This bolt locks a drone's cargo box. It slides along x in a housing channel 12.6 mm wide that ends at x 86; x and y count from the crank's axis.

- The box has a notch 9.2 mm wide and 7 mm deep, starting at x 102. Engage it by 5 mm.
- A 5.5 mm crank pin on a 7 mm radius draws the bolt. Locked, it stands at (4.0, 5.7); it swings to (−4.0, 5.7).
- The incoming box has a ramp at its nose, 7 mm wide and 24 mm long. With it the box must be able to push the bolt back while the pin stays still.
- A post, x 36 to 42 and 4.4 wide, ends the outward stroke. A 4.5 mm spring, 34 mm long, pushes outward from it.
- A switch's plunger, at y 11.5, must be pressed to x 28 when locked.
- An emergency wire needs an eye at x 96.

The space is 3.4 mm deep, with grooves above and below for the thicker spring. One bolt may have to hold 51 N along y. Outdoors; 100 a year.

Everything the bolt does lies in one plane, so it can be a flat profile. I cut it by laser from 3 mm stainless steel 304, which needs no coating outdoors, and tumble the edges.

The body is 12 mm wide and narrows to an 8 mm tip that ends at x 107, 5 mm into the notch. With 51 N at its end, the section through the 3 mm wire eye sees 51 × 11 / 30 = 19 MPa.

At the crank a finger lies against the pin's inner side. The swing draws the bolt back 8 mm, which clears the box by 3 mm. Beyond the pin the hook is open as far as x 21, so the box can push the bolt back without moving the crank.

A 40 × 5 mm window holds the spring. Its inner end meets the post and stops the bolt in the locked position. A shoulder at x 28 presses the switch there.

The part in CadQuery (millimetres):

```python
"""Latch bolt."""

import math
import cadquery as cq

RUNNER_X = 102
RUNNER_T = 3
CRANK_R = 7
CRANK_SWING = 70
CRANK_PIN = 5.5
BOLT_W = 12
BOLT_TIP = 8
BOLT_HOOK = (4, 10.5, 14.5)
BOLT_HEEL = 21
BOLT_SHOULDER = 28
BOLT_WINDOW = (36, 76, 5)
CRANK_X = CRANK_R * math.sin(math.radians(CRANK_SWING / 2))
FINGER_X = CRANK_X - CRANK_PIN / 2
BOLT_REACH, BOLT_EYE = RUNNER_X + 5, RUNNER_X - 6


def plate(corners, thickness):
    """A plate through corners (x, y), or (x, y, radius) where they are rounded."""
    body = cq.Workplane("XY").polyline([c[:2] for c in corners]).close().extrude(thickness)
    for x, y, radius in (c for c in corners if len(c) == 3):
        corner = cq.selectors.NearestToPointSelector((x, y, thickness / 2))
        body = body.edges(corner).fillet(radius)
    return body


def make_latch_bolt():
    """From the crank's axis. The crank pin draws it by its finger; the hook leaves room for the box to push it back."""
    low, inner, back = BOLT_HOOK
    start, end, wide = BOLT_WINDOW
    neck = BOLT_REACH - 12
    bolt = plate(
        [
            (FINGER_X - 4, low, 1),
            (FINGER_X, low, 0.5),
            (FINGER_X, inner, 1),
            (BOLT_HEEL, inner, 1.5),
            (BOLT_HEEL, -BOLT_W / 2, 1),
            (neck - 4, -BOLT_W / 2),
            (neck, -BOLT_TIP / 2),
            (BOLT_REACH, -BOLT_TIP / 2, 2),
            (BOLT_REACH, BOLT_TIP / 2, 2),
            (neck, BOLT_TIP / 2),
            (neck - 4, BOLT_W / 2),
            (BOLT_SHOULDER, BOLT_W / 2, 0.5),
            (BOLT_SHOULDER, back, 1),
            (FINGER_X - 4, back, 1),
        ],
        RUNNER_T,
    )
    window = (
        cq.Workplane("XY")
        .center((start + end) / 2, 0)
        .rect(end - start, wide)
        .extrude(RUNNER_T)
        .edges("|Z")
        .fillet(0.3)
    )
    eye = cq.Workplane("XY").center(BOLT_EYE, 0).circle(RUNNER_T / 2).extrude(RUNNER_T)
    return bolt.cut(window).cut(eye)


result = make_latch_bolt()
```
